An interlock pawl with a 25 mm hub swings about 10 degrees on a fixed axle of 15.95 mm and must stay in its plane. Measured from the inner face of the plate that holds the axle's end, the pawl's near face is 11.4 mm away, and it should keep 0.2 to 0.4 mm of play. The axle also carries a heavily loaded latch, so it may not be grooved or drilled. Only the pawl's light side thrust acts here. The place is dry and indoors; 2,000 pieces a year.

With no groove allowed, a clip is out, and a loose sleeve between pawl and plate keeps the pawl in place. It carries hardly any load, so free-cutting steel 11SMnPb30 is right: drilled and parted off from bar, then zinc-plated.

The length is 11.1 mm, which leaves 0.3 mm of the 11.4 as play. The bore of 16 mm slides over the axle with 0.05 mm to spare. At 20 mm outside, the wall is 2 mm: enough of an end face to guide the pawl's hub, and well inside its 25 mm. Both ends have 0.4 mm chamfers outside, so no burr rubs there on pawl or plate. The bore's edges are drawn sharp, and drilling and parting off leave burrs on them: they must be deburred at both ends before plating, or they rub on pawl and plate and catch on the axle.

CAD program (OpenSCAD, mm):

```openscad
// Pawl spacer. z runs along the axle toward the plate, whose inner face is at z = 50;
// the pawl's near face is at z = 38.6.

$fn = 96;

END_PLAY = 0.2;
CRANK_T = 8;
ARM_T = 6;
MODULE_IN = 50;
CATCH_SEAT_D = 16;
CATCH_SHOULDER_D = 20;
RELEASE_X = 24.3;
SLIDER_X = RELEASE_X + ARM_T + END_PLAY;

// Round sleeve from z = start to z = end. Both ends have a lead-in.
module sleeve(start, end, d, bore, lead = 0.4) {
    rotate_extrude()
        polygon([
            [bore / 2, start],
            [d / 2 - lead, start],
            [d / 2, start + lead],
            [d / 2, end - lead],
            [d / 2 - lead, end],
            [bore / 2, end]
        ]);
}

start = SLIDER_X + CRANK_T + END_PLAY;
end = MODULE_IN - END_PLAY;

sleeve(start, end, d = CATCH_SHOULDER_D, bore = CATCH_SEAT_D);
```
